Under the rear load beam of a 300 t cart, a pair of upright cross members 160 mm apart carries the load outward to the wheels. This is one of the pair; 24 are needed a year.

Datum: y from the cart's middle line, heights from the floor.
- Deck underside at 925. A 200 × 30 mm flange, shared by the pair, lies below with its top at 640.
- Each end meets a lengthwise wall at y = ±940.8.
- Two 20 mm lengthwise walls cross at y = ±250. At the crossing they occupy heights 782 to 925.
- On each side, cables and a hose pass between y = 320 and 560 at height 720. They need 50 mm of height and a rounded liner.
- The pair carries 1,471 kN, spread over 2.5 m of width: 375 kN m at the middle, and 350 kN of shear at y = 590.

Shear and the cable opening decide this part; bending is mostly carried by the deck and the flange. It is a laser-cut plate of 20 mm S355, 1,881.6 mm long and 285 high.

Each cable way is one long slot, 300 × 60 mm, from y = 290 to 590. Round ends leave no sharp corner, and one strip of edge trim lines it. The slot sits below mid-height and leaves 225 mm of web. At its outer end half of the pair's shear, 175 kN, gives 175,000 / (225 × 20) = 39 MPa on average.

For the lengthwise walls, two slots 20.5 mm wide come down from the top edge to 782. They form half-laps with those walls and locate the plate for welding. The slots lie on the compression side, where the deck runs on over them.

CAD program (CadQuery, mm):

```python
"""Rear cross web, drawn flat: x is the distance from the cart's middle line (the brief's y), y the height above the floor, z the thickness."""

import cadquery as cq

DECK_Z = 950
DECK_T = 25
CEILING_Z = DECK_Z - DECK_T
MODULE_Y = 1135
WEB_T = 20
GIRDER_Z = 640
SLOT_PLAY = 0.5
SPINE_Y = 250
LAP_Z = 782
SADDLE_T = 25
PAD_T = 20
PAD_PLAY = 0.2
PAD_SHIM_T = 4  # nominal; the plate's length stays the same whichever shim is fitted later
WEAR_T = 5
WAY_D = 60
GLAND_Z = 720
CROSS_WAY_Y = 440
CROSS_WAY_L = 240
BOGIE_Y = 115
BOGIE_WEB_T = 25
SADDLE_GAP = BOGIE_Y + BOGIE_WEB_T + WEAR_T + PAD_PLAY + PAD_T + PAD_SHIM_T


def window(x0, x1, y0, y1):
    """A block of the web's thickness over the given x and y ranges."""
    return cq.Workplane("XY").box(x1 - x0, y1 - y0, WEB_T, centered=False).translate((x0, y0, 0))


SADDLE_Y = SADDLE_GAP + SADDLE_T
REAR_CROSS_Y = MODULE_Y - SADDLE_Y


def lap_slot(at, z0, z1):
    """The slot of a cross lap with another web."""
    return window(at - (WEB_T + SLOT_PLAY) / 2, at + (WEB_T + SLOT_PLAY) / 2, z0, z1)


def make_cross_web(half):
    """A cross web with its laps for the spine and a cable way on each side."""
    web = window(-half, half, GIRDER_Z, CEILING_Z)
    for side in (-1, 1):
        web = web.cut(lap_slot(side * SPINE_Y, LAP_Z, CEILING_Z))
    cable_ways = (
        cq.Workplane("XY")
        .pushPoints([(-CROSS_WAY_Y, GLAND_Z), (CROSS_WAY_Y, GLAND_Z)])
        .slot2D(CROSS_WAY_L + WAY_D, WAY_D)
        .extrude(WEB_T)
    )
    return web.cut(cable_ways)


result = make_cross_web(REAR_CROSS_Y)
```
